We need the long member of a levelling rod for a palletizing arm. The rod ties two pivots 1,280 mm apart and keeps the tool level while the arm leans. An eye sits on each pivot. Its socket faces the other eye, is 42.5 mm in diameter, and has its bottom 34 mm from the pivot's centre. Your piece joins the two for good; the eyes' bearing seats are bored afterwards.

The axial load reaches 9 kN, push or pull, in fast moves with full payload. At that moment the rod's lever about its pivot is only 148 mm, so any stretch tilts the tool. Keep the tilt from this piece under 0.1°. It works indoors, in dust and wash water. Yearly need: 400.

Stretch matters more than strength here. A round tube of 42 × 4 mm has 478 mm² of steel. At 9 kN it is stressed to 19 MPa and stretches 9,000 × 1,212 / (478 × 210,000) = 0.11 mm. Over the 148 mm lever that tilts the tool by 0.04°. Buckling between the pivots would need about 110 kN, twelve times the load.

S355 tube is a stock size, welds well to the eyes and needs only sawing. The length is 1,280 − 2 × 34 = 1,212 mm, so each end meets the bottom of its socket. The 42.5 mm socket leaves 0.25 mm all round for assembly. The ends stay square and plain: with the bearing seats bored after welding, small errors in length or angle do not reach the pivots. The rod is painted once welded.

The part in FreeCAD (millimetres):

```python
"""Lower level tube."""

import FreeCAD as App
import Part
from FreeCAD import Vector

LOWER_ARM = 1280
EYE_SOCKET = 34
LEVEL_TUBE_D, LEVEL_TUBE_WALL = 42, 4


def tube(bore, outside, z0, z1):
    outer = Part.makeCylinder(outside / 2, z1 - z0, Vector(0, 0, z0))
    inner = Part.makeCylinder(bore / 2, z1 - z0, Vector(0, 0, z0))
    return outer.cut(inner)


centres = LOWER_ARM

result = tube(LEVEL_TUBE_D - 2 * LEVEL_TUBE_WALL, LEVEL_TUBE_D, EYE_SOCKET, centres - EYE_SOCKET)
Part.show(result)
```
